By this rod a user moves a needle inside a vacuum chamber. It slides 150 mm and spins through a guide and two O-rings. Datum: the tool holder's top face; up is towards the hand.

- Guide: 4.8 mm bore, 25 mm long. Its upper end is 183 mm above the datum with the rod fully in, 33 mm with it drawn out.
- O-rings: 4.5 mm bore, 1.5 mm cord, in a 7.2 mm seat, squeezed 15 to 18%. They go on from the top and must not be cut.
- Tool holder: 3 mm socket, 11.5 mm deep, with an M3 set screw 6 mm below the datum. It must not pull off.
- Handle: underside at +384 mm, 55 mm long. It has a 4.8 mm socket 8 mm deep, then M3 thread to 17 mm.
- 15 N sideways anywhere on the handle must not bend the rod.
- 50 a year.

Bending decides both material and diameter. With the rod drawn out, 15 N at the handle's end acts 406 mm from the guide. On 4.75 mm that is 15 × 406 / 10.5 mm³ = 580 MPa. Annealed 304 would bend, but 17-4PH aged to H900 yields near 1,170 MPa. The same diameter squeezes the O-rings 18%.

Both ends are turned in a collet. The rod is then aged, ground centreless and polished, so the whole sliding length is one smooth sealing surface.

At the top, an M3 thread is slimmer than the O-rings' bore, and a short taper from 4.4 mm spreads them without a cut. The full diameter runs over 7 mm into the handle's socket and takes the side push.

At the bottom, a 2.95 mm pin, 11 mm long, fits the tool holder. A waist 2.35 mm thick and 3 mm wide lies under the set screw, so the screw locks behind a shoulder and not by friction alone.

The model, in CadQuery:

```python
"""Stick. Z = 0 is the lower end of the pin, 11 mm below the tool holder's top face; +Z is towards the hand."""

import cadquery as cq

EDGE, SMALL_EDGE = 0.5, 0.3
BALL_FOOT = 11
RELIEF_W = 1.5
STICK_D, STICK_L = 4.75, 403
STICK_THREAD = 3
STICK_END_L = 8
STICK_RELIEF_D, LEAD_IN_D, LEAD_IN_L = 2.3, 4.4, 0.6
HOLDER_H = 26
PIN_D = 2.95
PIN_L = 11
WAIST_D, WAIST_W = 2.35, 3  # on the pin: the holder's screw stands in it
STICK_SCREW_Z = 20
STROKE = 142  # outward from the usual depth, until the tool holder meets the ball that carries the guide; the other 8 mm is inward
HOLDER_S = -BALL_FOOT - STROKE - HOLDER_H
STICK_S = HOLDER_S + HOLDER_H - PIN_L
WAIST_Z = HOLDER_S + STICK_SCREW_Z - STICK_S

profile = [
    (0, 0),
    (PIN_D / 2 - SMALL_EDGE, 0),
    (PIN_D / 2, SMALL_EDGE),
    (PIN_D / 2, WAIST_Z - WAIST_W / 2),
    (WAIST_D / 2, WAIST_Z - WAIST_W / 2),
    (WAIST_D / 2, WAIST_Z + WAIST_W / 2),
    (PIN_D / 2, WAIST_Z + WAIST_W / 2),
    (PIN_D / 2, PIN_L),
    (STICK_D / 2, PIN_L),
    (STICK_D / 2, STICK_L - LEAD_IN_L),
    (LEAD_IN_D / 2, STICK_L),
    (STICK_RELIEF_D / 2, STICK_L),
    (STICK_RELIEF_D / 2, STICK_L + RELIEF_W),
    (STICK_THREAD / 2, STICK_L + RELIEF_W),
    (STICK_THREAD / 2, STICK_L + STICK_END_L - EDGE),
    (STICK_THREAD / 2 - EDGE, STICK_L + STICK_END_L),
    (0, STICK_L + STICK_END_L),
]

stick = cq.Workplane("XZ").polyline(profile).close().revolve(360, (0, 0), (0, 1))

result = stick
```
